Two joints of a robot arm are linked by one straight member. Each joint ends in an aluminium fitting with a round spigot.

- Spigots: 106.6 mm diameter, 55 mm long, on one axis, facing each other. The shoulders behind them are 522 mm apart, and the member fills that length.
- The shoulders' flat faces are 123 and 126 mm in diameter; the member must not stand out beyond them.
- A bundle of wires runs through the middle.
- Bending: up to 841 N m along the whole length, in either direction. One end may turn against the other by 0.25° at most.
- Mass: 2.5 kg at most, since the joint below has to swing it.
- Indoors, wiped down with mild cleaners, and in plain sight.
- One per arm, 300 arms a year.

A round tube is as stiff in one direction as in the other, and leaves room for the wires. In 6061-T6 with 115 mm outside and a 4 mm wall it weighs 2.0 kg; the same tube in steel would weigh 5.7 kg.

Its second moment of area is 2.15 million mm⁴. Under 841 N m one end turns against the other by 841,000 x 522 / (69,000 x 2.15 million) = 0.003 rad, or 0.17°. The stress is 22 MPa.

The 107 mm bore leaves 0.2 mm all round the spigots for glue. The joint then carries the bending in shear: 841,000 / (π x 53.4² x 55) = 1.7 MPa at most. Welding would soften the hardened alloy just where it is loaded.

So the part is a plain length of drawn tube, sawn to 522 mm. It is powder coated outside, with the bore plugged, because glue needs bare metal.

The model, in OpenSCAD:

```openscad
// Upper arm tube.

$fn = 192;

UPPER_ARM = 820;
UPPER_TUBE_D = 115;
UPPER_TUBE_WALL = 4;

LARGE_BRANCH = 120;
ELBOW_BRANCH = 100;
SHOULDER_COLLAR_H = 44;
ELBOW_COLLAR_H = 34;
UPPER_TUBE_L = UPPER_ARM - LARGE_BRANCH - ELBOW_BRANCH - SHOULDER_COLLAR_H - ELBOW_COLLAR_H;

eps = 0.01;

module ring(outer, inner, z0, z1) {
    translate([0, 0, z0])
        difference() {
            cylinder(d = outer, h = z1 - z0);
            translate([0, 0, -eps])
                cylinder(d = inner, h = z1 - z0 + 2 * eps);
        }
}

outer = UPPER_TUBE_D;
inner = UPPER_TUBE_D - 2 * UPPER_TUBE_WALL;
height = UPPER_TUBE_L;

ring(outer, inner, 0, height);
```
